Inside a drone's sealed hull, a stabilised camera of 0.23 kg hangs ahead of the equipment tray. We need what joins them. It goes in through the nose and is screwed from the front.

Datum: the middle of the tray's front edge, on its top face; y forward, z up.
- Tray: two posts, flush with the front edge, their inner faces at x = ±38. Each has pilot holes for 2.9 mm tapping screws at x = ±43, z = -10.5 and 7.5.
- Camera: four rubber dampers, 72 apart across and 54 fore and aft, centred at y = 64. Their 7 mm necks grip a 2 mm sheet whose underside is at z = 36.5. The camera's box, 52 mm square, ends 4 mm below that.
- The hull's roof is at z = 43 above the tray's edge, and higher ahead.

A hard landing gives 10 g, so 23 N at y = 64. Dry, up to the heat of a closed hull in summer. 100 a year.

The camera hangs 64 mm out, so this is a cantilever that must be stiff but light. I print it in PA12 on its side, so that the layers follow both the upright web and the deck, and don't split at the corner between them.

A foot, 75.4 mm wide and 17 deep, slides in between the posts with 0.3 mm to spare a side, and rests on the tray. It locates the bracket while the four screws are driven. The web is 3 mm thick, with ears over the posts.

The deck is 2 mm thick, as the dampers need, and has a 7 mm hole for each. That is too thin to carry the load alone. Two ribs, 2.5 mm thick, run from the foot up the web and along the deck. Ahead of the web they rise above the deck, since the camera's box is close below it.

The ribs are weakest at y = 27, where they are 6.5 mm high. There the load gives 23 x 37 / 35 mm³ = 24 MPa, even without the deck's help.

CAD program (CadQuery, mm):

```python
"""Gimbal bracket. Its foot slides in between the tray's two posts, and its ears are screwed to them through the nose opening. The gimbal hangs from its ribbed deck.
The brief's datum, on the tray's front edge, is at (0, 101, 162.5) here; the axes point the same way."""

import cadquery as cq

ST29_CLEAR = 3.2
TRAY_Z = 160
TRAY_T = 2.5
TRAY_TO = 101
TRAY_TOP = TRAY_Z + TRAY_T
BRACKET_T, BRACKET_FOOT, BRACKET_POST, BRACKET_X, BRACKET_Z, DECK_Z, DECK_T = 3, (17, 5), (10, 14, 28), 43, (152, 170), 199, 2
DAMPERS, DAMPER = (72, 54), (7, 13, 11)  # spacing; neck, belly, height
GIMBAL_AT = (0, 165, 133)
SIDES = (1, -1)


def corners(x, y):
    return [(u * x, v * y) for u in SIDES for v in SIDES]


DAMPER_SPOTS = corners(DAMPERS[0] / 2, DAMPERS[1] / 2)
BRACKET_SCREWS = [(s * BRACKET_X, z) for s in SIDES for z in BRACKET_Z]

front, back = GIMBAL_AT[1] + DAMPERS[1] / 2, GIMBAL_AT[1] - DAMPERS[1] / 2
half, pad, ear, web = 22, DAMPERS[0] / 2 + 8, BRACKET_X + BRACKET_POST[0] / 2, TRAY_TO + BRACKET_T

foot = (
    cq.Workplane("XY", origin=(0, TRAY_TO - BRACKET_FOOT[0], TRAY_TOP))
    .box(2 * BRACKET_X - BRACKET_POST[0] - 0.6, *BRACKET_FOOT, centered=(True, False, False))
    .edges("|Z").edges("<Y").chamfer(3)
)

edge = [(half, DECK_Z), (half, BRACKET_Z[1] + 12), (ear, BRACKET_Z[1] + 5), (ear, BRACKET_Z[0] - 5), (ear - BRACKET_POST[0], BRACKET_Z[0] - 5), (half, TRAY_Z - 2)]
plate = (
    cq.Workplane("XZ", origin=(0, TRAY_TO, 0))
    .polyline(edge[::-1] + [(-x, z) for x, z in edge]).close()
    .extrude(-BRACKET_T)
)
window = (
    cq.Workplane("XZ", origin=(0, TRAY_TO, (TRAY_TOP + BRACKET_FOOT[1] + DECK_Z) / 2 - 1))
    .rect(2 * half - 10, 22)
    .extrude(-BRACKET_T)
    .edges("|Y").fillet(5)
)
plate = plate.cut(window)

edge = [(half, TRAY_TO), (half + 4, back - 18), (pad, back - 8), (pad, front + 8)]
deck = (
    cq.Workplane("XY", origin=(0, 0, DECK_Z))
    .polyline(edge + [(-x, y) for x, y in edge[::-1]]).close()
    .extrude(DECK_T)
    .edges("|Z").edges(">Y").fillet(7)
)
gimbal_plane = cq.Workplane("XY", origin=(0, GIMBAL_AT[1], DECK_Z))
deck = deck.cut(gimbal_plane.rect(30, 50).extrude(DECK_T).edges("|Z").fillet(6))
deck = deck.cut(gimbal_plane.pushPoints(DAMPER_SPOTS).circle(DAMPER[0] / 2).extrude(DECK_T))

bracket = foot.union(plate).union(deck)
for x in (half - 2.5, -half):
    rib = (
        cq.Workplane("YZ", origin=(x, 0, 0))
        .polyline([(TRAY_TO - 14, TRAY_TOP), (web, TRAY_TOP), (web, DECK_Z - 18), (back - 10, DECK_Z), (front + 4, DECK_Z),
                   (front + 4, DECK_Z + DECK_T + 1), (back, DECK_Z + DECK_T + 5), (TRAY_TO, DECK_Z + DECK_T + 3)]).close()
        .extrude(2.5)
    )
    bracket = bracket.union(rib)

screws = (
    cq.Workplane("XZ", origin=(0, TRAY_TO, 0))
    .pushPoints(BRACKET_SCREWS)
    .circle(ST29_CLEAR / 2)
    .extrude(-BRACKET_T)
)

result = bracket.cut(screws)
```
